A decorative cover is wanted for the crown of a toy quadcopter, to hide the moulding mark at its top and give the aircraft a clear front and back. Measure y toward the tail from the rotor square's centre, and heights from the ground. The crown is a smooth dome peaking at 183 mm near y = 10, with a flat tail at about y = 67. Two 2 mm tapping screws come up from inside at y = 24 and 46 on the centre line, through the floors of 4.4 mm wells at heights 174 and 168.5. A red window lies ahead, narrowing from ±20.7 mm at y = -40.5 to ±4 mm at y = -3; leave it uncovered. The battery door's latch below the tail, up to 136 mm high, must stay within reach of a finger. Loads are handling and crashes outdoors. Yearly need: 50,000.

The cover carries no flight load, so it is a thin ABS skin, 1.1 mm thick and 2 mm from y = 32 back, following the dome with a 0.1 mm gap. Two narrow strips run forward beside the window and frame it.

Two 4 mm bosses drop into the crown's wells. They locate the cover as well as hold it, and their 1.6 mm pilots are 7.5 mm deep. The screws stay out of sight.

A crest along the front rises to 189 mm, and a rounded fairing reaches about 20 mm past the flat tail. Together they show which way the aircraft points. Both are hollow, which saves mass and avoids sink marks. The crest's hollow runs on to y = 21.4, which leaves an end wall of 1.6 mm; if it stopped at y = 17, it would leave solid ABS up to 5 mm thick, which sinks. The fairing ends 151 mm above the ground, 15 mm over the latch. An arched rib behind the crest and three 0.8 mm ribs on the tail are decoration. The tail's ribs start 1.2 mm behind the skin's end, so that the mould needs no thin blade of steel between them.

The crest starts at y = -2, behind the window, and its hollow at y = -0.4, which leaves a front wall of 1.6 mm. A crest that reached forward to y = -13 would hide the last 10 mm of the window, which should stay uncovered. If the skin ended at y = 60, the fairing would hang there on a neck only 17 mm wide and 1.1 mm thick. At 40 MPa a lift of 17 x 1.1² / 6 x 40 / 29 = 4.7 N at its tip would bend it for good, too little for handling. So the skin runs on to y = 64, where it joins the fairing in an arch 24 mm wide and 4 mm high, several times as strong. From y = 32 back it is also 2 mm thick, with the addition on the outside. At 1.1 mm it would itself bend at the rear screw, where it is 42 mm wide, under 42 x 1.1² / 6 x 40 / 43 = 7.9 N; at 2 mm it takes 42 x 2² / 6 x 40 / 43 = 26 N.

It is moulded with the parting along the dome and a gate under the tail, where the mark is hidden.

The model, in build123d:

```python
"""Canopy."""

import math
from functools import cache
from build123d import *

SEAM = 134  # height at which the shells meet
DRAFT = 1
CORE_DRAFT = 0.6  # ribs, bosses and bores
PILOT = 1.6
BOSS = 4.0
BODY_CENTRE, NOSE, BODY_HALF, TAIL_REACH, DOME_HEIGHT = 10, 79, 46, 76, 49  # semi-axes about y = BODY_CENTRE
DOME_LEVELS = [0, 0.2, 0.4, 0.6, 0.75, 0.87, 0.95, 0.99]
NOSE_FULLNESS, SIDE_FULLNESS, TAIL_FULLNESS = 2.2, 2.4, 2
TAIL = 70
TAIL_LEAN = 9
CANOPY = [(4.3, -2.4), (9.9, -7.6), (21.2, -39.5), (23, -35.5), (13.9, -5), (28.3, 3), (29, 16), (26.5, 32), (21, 47), (14.5, 64)]
CANOPY_WALL, CANOPY_BACK = 1.1, 2  # the skin is thicker between the outline's last three points, where it carries the fairing
COWL = [(0, 27.5), (6.5, 26.5), (12, 22.5), (13.5, 25), (7.5, 29.5), (0, 30.5)]  # the arched rib behind the crest
CANOPY_SCREWS = [(24, 174), (46, 168.5)]  # y and foot of the bosses
CREST_ROWS = [(-2, 4.6, 187), (8, 5.5, 189), (17, 6, 188), (23, 5, 184.5)]  # y, half width, top; it starts behind the window
CREST_ROOM = [(-0.4, 4.7, 187.3), (8, 5.5, 189), (17, 6, 188), (21.4, 5.3, 185.5)]  # the crest's size along its hollow, which leaves end walls of 1.6
FAIRING_CENTRE, FAIRING_HALF, FAIRING_REACH, FAIRING_FOOT, FAIRING_TOP = 60, 18, 29, 151, 172.5
TAIL_RIBS, TAIL_RIB = [66, 70, 74], (22, 1.6, 0.8)  # y of the ribs across the fairing; their length, width and height
SUBTRACT, INTERSECT = Mode.SUBTRACT, Mode.INTERSECT


def tan(degrees):
    return math.tan(math.radians(degrees))


def about_y(half):
    """A whole outline from its half at +x."""
    return half + [(-x, y) for x, y in reversed(half) if x]


def oblong(x0, x1, y0, y1):
    return [(x0, y0), (x1, y0), (x1, y1), (x0, y1)]


def outline(points, z, inset=0):
    """The corners of a polygon at height z, drawn in by inset."""
    p = [Vector(x, y, z) for x, y in points]
    up = Vector(0, 0, sum(a.cross(b).Z for a, b in zip(p, p[1:] + p[:1]))).normalized()
    inward = [up.cross(b - a).normalized() for a, b in zip(p, p[1:] + p[:1])]
    return [c + (m + n) * (inset / (1 + m.dot(n))) for c, m, n in zip(p, inward[-1:] + inward, inward)]


def faceted(first, second):
    """A solid of flat faces between two polygons."""
    first, second, facets = [Vector(p) for p in first], [Vector(p) for p in second], []
    for a, b, c, d in zip(first, first[1:] + first[:1], second[1:] + second[:1], second):
        if abs((b - a).cross(c - a).normalized().dot(d - a)) < 1e-8:
            facets.append((a, b, c, d))
        else:
            facets += [(a, b, c), (a, c, d)] if (c - a).length < (d - b).length else [(a, b, d), (b, c, d)]
    return Solid(Shell([Face(Wire.make_polygon(facet)) for facet in [first, second, *facets]]))


def slab(points, root, tip, draft=DRAFT, inset=0, radius=0):
    """An outline extruded from z = root, narrowing toward z = tip."""
    if not radius:
        return faceted(outline(points, root, inset), outline(points, tip, inset + abs(tip - root) * tan(draft)))
    face, way = Face(Wire.make_polygon(outline(points, root, inset))), Vector(0, 0, tip - root)
    face = face.fillet_2d(radius - inset, face.vertices())
    return Solid.extrude_taper(face if face.normal_at().dot(way) > 0 else -face, way, draft) if draft else Solid.extrude(face, way)


def peg(d, root, tip, at=(0, 0), draft=CORE_DRAFT):
    """A round boss or core pin, d across at z = tip and thicker toward z = root."""
    plane, length = Plane((*at, root), z_dir=(0, 0, tip - root)), abs(tip - root)
    return Solid.make_cone(d / 2 + length * tan(draft), d / 2, length, plane) if draft else Solid.make_cylinder(d / 2, length, plane)


def turned(profile, at=(0, 0)):
    """A profile of (radius, z) revolved about an upright axis."""
    return Solid.revolve(Face(Wire.make_polygon([(r, 0, z) for r, z in profile])), 360, Axis.Z).translate((*at, 0))


def pilot(mouth, floor, at=(0, 0), d=PILOT):
    """The cored hole for a tapping screw, with its lead-in."""
    way = math.copysign(1, floor - mouth)
    return turned([(0, mouth - way), (1.05, mouth - way), (1.05, mouth), (d / 2, mouth + 0.3 * way), (d / 2, floor), (0, floor)], at)


def plan(z, nose, half, tail, centre=BODY_CENTRE, front=2.6, rear=4):
    """A level section of the fuselage: a superellipse, fuller at the tail."""
    points = []
    for k in range(24):
        x, y = math.sin(k * math.pi / 12), math.cos(k * math.pi / 12)
        n = rear if y > 0 else front
        r = (abs(x) ** n + abs(y) ** n) ** (-1 / n)
        points.append(Vector(half * r * x, centre + (tail if y > 0 else nose) * r * y, z))
    return Wire([Edge.make_spline(points + points[:1], [Vector(points[1].X, 0, 0)] * 2, parameters=list(range(25)), scale=False)])


def shrink(level, fullness):
    return (1 - level**fullness) ** (1 / fullness) - 0.025 * level * (1 - level)


@cache
def dome(depth=0):
    """The fuselage above the seam, or the solid that lies depth under its skin."""
    body = Solid.make_loft([plan(SEAM + (DOME_HEIGHT - depth) * h - (depth != 0 and h == 0), (NOSE - depth) * shrink(h, NOSE_FULLNESS), (BODY_HALF - depth) * shrink(h, SIDE_FULLNESS),
                                 (TAIL_REACH - depth) * shrink(h, TAIL_FULLNESS)) for h in DOME_LEVELS])
    return body.split(Plane((0, TAIL - depth, SEAM), z_dir=(0, -1, -tan(TAIL_LEAN))))


def crest(depth=0):
    """The ridge on the canopy's front."""
    foot, rows = 174 - depth, CREST_ROOM if depth else CREST_ROWS
    sections = []
    for y, half, top in rows:
        points = [(half + 1 - depth, y, foot), (half - depth, y, top - 3), (0, y, top - depth), (depth - half, y, top - 3), (depth - half - 1, y, foot)]
        arch = Edge.make_spline(points[1:4], tangents=[(-0.25, 0, 1), (-0.25, 0, -1)])
        sections.append(Wire([Edge.make_line(*points[:2]), arch, Edge.make_line(*points[3:]), Edge.make_line(points[4], points[0])]))
    return Solid.make_loft(sections)


@cache
def fairing(depth=0):
    """The canopy's tail."""
    reach, half = FAIRING_REACH - depth, FAIRING_HALF - depth
    return Solid.make_loft([plan(FAIRING_FOOT + (FAIRING_TOP - FAIRING_FOOT - depth) * h - (depth != 0 and h == 0), reach * shrink(h, 2.4), half * shrink(h, 2.4), reach * shrink(h, 2.4), FAIRING_CENTRE, 2.4, 2.4) for h in DOME_LEVELS])


@cache
def make_canopy():
    with BuildPart() as canopy:
        add(dome(-CANOPY_WALL - 0.1))
        add(slab(about_y(CANOPY), 160, 190, 0), mode=INTERSECT)
        add(dome(-CANOPY_BACK - 0.1) & slab(about_y(CANOPY[-3:]), 160, 190, 0))
        add([crest(), fairing(), dome(-CANOPY_WALL - 1.1) & slab(about_y(COWL), 176, 190, 6)])
        add([fairing(-TAIL_RIB[2]) & slab(around((0, y), TAIL_RIB), FAIRING_TOP - 6, FAIRING_TOP + 2, 2) for y in TAIL_RIBS])
        add([dome(-0.1), crest(1.6), fairing(CANOPY_WALL)], mode=SUBTRACT)
        for y, foot in CANOPY_SCREWS:
            add(peg(BOSS, 190, foot, (0, y)) & dome(-0.7))
            add(pilot(foot, foot + 7.5, (0, y)), mode=SUBTRACT)
    return canopy.part


def around(at, size):
    return oblong(at[0] - size[0] / 2, at[0] + size[0] / 2, at[1] - size[1] / 2, at[1] + size[1] / 2)


result = make_canopy()
```
